The welded steel stand of a heavy measuring machine has four upright posts of 80 mm square tube. This member joins a front post to a rear one.

- The posts' facing sides are 1,301 mm apart.
- In the worst of its places, two cross bearers of 80 mm square tube end against its inner side. Their middles lie 98.5 and 1,238.5 mm from the front post.
- The front bearer brings down up to 9 kN, or the rear one up to 14 kN while the front one brings 5 kN.
- Nothing may stand out beyond the posts' outer sides, where cover panels lie.
- The stand is never taken apart. It stands indoors at 20 °C.
- 360 are needed a year.

The load is high but sits close to the ends. At the rear bearer the moment is 14,000 x 62.5 x 1,238.5 / 1,301 = 833 N m, and the front bearer's load adds about 24. An 80 x 80 x 5 mm tube has a section modulus of about 33 cm³, so the stress is 26 MPa, far below the 355 MPa of S355.

The size therefore comes from the joints. At 80 mm the rail is flush with the posts on both sides, and as high as the bearers that end against it.

The piece is sawn square to 1,301 mm from stock hollow section and welded in. Both ends are then closed, so a 6.6 mm hole halfway along one side lets hot gas out during welding. It lies well away from the bearers, where the bending is greatest.

CAD program (build123d, mm):

```python
"""Long rail."""

import math
from build123d import *

Y = Vector(0, 1, 0)
Z = Vector(0, 0, 1)
SKIRT_Y = (60, 1524)
SKIRT_T = 1.5
TUBE, TUBE_WALL = 80, 5
POST_IN = SKIRT_T + TUBE / 2
POST_Y = (SKIRT_Y[0] + POST_IN, SKIRT_Y[1] - POST_IN)
LONG_RAIL = POST_Y[1] - POST_Y[0] - TUBE
PITCH = {2: 0.4, 3: 0.5, 4: 0.7, 5: 0.8, 6: 1, 8: 1.25, 10: 1.5, 12: 1.75, 16: 2}


def frame(at, z=Z, x=None):
    return Location(Plane(origin=at, z_dir=z, x_dir=x))


def boss(d, z0, z1, places=(Location(),), mode=Mode.ADD):
    with Locations(*[place * Pos(0, 0, (z0 + z1) / 2) for place in places]):
        Cylinder(d / 2, abs(z1 - z0), mode=mode)


def bore(d, z0, z1, places=(Location(),)):
    boss(d, z0, z1, places, Mode.SUBTRACT)


def outline(points, plane=Plane.XY):
    """A sketch through points (u, v), or (u, v, corner radius)."""
    corners = [p[:2] for p in points]
    turning = sum(a[0] * b[1] - b[0] * a[1] for a, b in zip(corners, corners[1:] + corners[:1]))
    with BuildSketch(plane) as sketch:
        Polygon(*corners[:: 1 if turning > 0 else -1], align=None)
        for u, v, radius in (p for p in points if len(p) == 3):
            fillet(sketch.vertices().sort_by_distance((u, v, 0))[0], radius)
    return sketch.sketch


def pane(u, v, radius=0, plane=Plane.XY):
    corners = [(u[0], v[0]), (u[1], v[0]), (u[1], v[1]), (u[0], v[1])]
    return outline([(*p, radius) if radius else p for p in corners], plane)


def box_tube(u, v, wall, radius, length, plane=Plane.XY):
    extrude(pane(u, v, radius, plane), length)
    extrude(pane((u[0] + wall, u[1] - wall), (v[0] + wall, v[1] - wall), radius - wall, plane), length, mode=Mode.SUBTRACT)


def drilled(d, depth, mouths, angle=140):
    """A blind hole down from each mouth, ending in the drill's point."""
    bore(d, -depth, 0, mouths)
    with Locations(*[mouth * Pos(0, 0, -depth) for mouth in mouths]):
        Cone(0, d / 2, d / 2 * math.tan(math.radians(90 - angle / 2)), align=(Align.CENTER, Align.CENTER, Align.MAX), mode=Mode.SUBTRACT)


def blind_thread(d, depth, mouths):
    bore(d, -depth, 0, mouths)
    drilled(round(d - PITCH[d] + 0.01, 1), depth + math.ceil(2 * PITCH[d]), mouths)


def tapped(*sets, through=0):
    for s in sets:
        mouths = [place * Pos(0, 0, -s.grip) for place in s.places()]
        if through:
            bore(s.d, -through, 0, mouths)
        else:
            blind_thread(s.d, s.depth, mouths)


length = LONG_RAIL
screws = ()

half = (-TUBE / 2, TUBE / 2)
with BuildPart() as part:
    box_tube(half, half, TUBE_WALL, 2 * TUBE_WALL, length)
    bore(6.6, -TUBE_WALL, 0, [frame((0, TUBE / 2, length / 2), Y)])
    tapped(*screws, through=TUBE_WALL)

result = part.part
```
